A robot's pedestal stands on this plate, which spreads its load onto a workshop floor.

- Four upright steel angles, 140 × 140 × 10 mm, stand on it. From the plate's centre their outer corners are at x ±265, y ±355 mm, with the legs pointing inward.
- The floor is reinforced concrete. M16 bonded anchors hold the plate. A drill may hit a bar, so each corner needs a second possible place for its anchor.
- Tipping moment: up to 7 kN m in any direction, from hard stops of the arm.
- Floor space: 850 × 1,050 mm. People walk past it.
- Coolant drips on it.
- 800 a year.

The anchors must stand outside the posts so that a spanner reaches them. I put four at x ±325, y ±355, 60 mm beyond the posts' corners, and a spare hole for each at x ±250, y ±425.

Tipping toward a corner is worst: 7 kN m pulls 7,000 / 4 × √(1 / 0.325² + 1 / 0.355²) = 7.3 kN on one anchor. On a 60 mm lever, that bends a 100 mm strip of 20 mm plate to 66 MPa, which S235 bears easily. With all four anchors in the spare holes, the pull is 7,000 / 4 × √(1 / 0.25² + 1 / 0.425²) = 8.1 kN, and its lever from the posts is 70 mm: 85 MPa, which S235 also bears. So each anchor must hold 8.1 kN.

The outline is 730 × 930 mm. Its corners are cut back by 95 mm and rounded, to keep them out of the walkway, and still leave 39 mm from the nearest hole's centre to the edge. The plate and its spare holes are laser-cut; the four anchor holes first hold it on the mill and are then opened to 20 mm. The upper rim gets a 0.4 mm chamfer on the mill, since the plate is too large to tumble. It is painted after the posts are welded on.

The part in CadQuery (millimetres):

```python
"""Floor plate."""

import cadquery as cq

EDGE_BREAK = 0.4  # on the open edges of plates that are too large to tumble


def grid(us, vs):
    return [(u, v) for u in us for v in vs]


FLOOR_PLATE, FLOOR_CORNER = (730, 930, 20), 95
ANCHORS, SPARE_ANCHORS = grid((-325, 325), (-355, 355)), grid((-250, 250), (-425, 425))
ANCHOR_HOLE = 20


result = (
    cq.Workplane("XY")
    .box(*FLOOR_PLATE, centered=(True, True, False))
    .edges("|Z")
    .chamfer(FLOOR_CORNER)
    .edges("|Z")
    .fillet(20)
    .faces(">Z")
    .edges()
    .chamfer(EDGE_BREAK)
    .faces(">Z")
    .workplane(origin=(0, 0, 0))
    .pushPoints(ANCHORS + SPARE_ANCHORS)
    .hole(ANCHOR_HOLE)
)
```
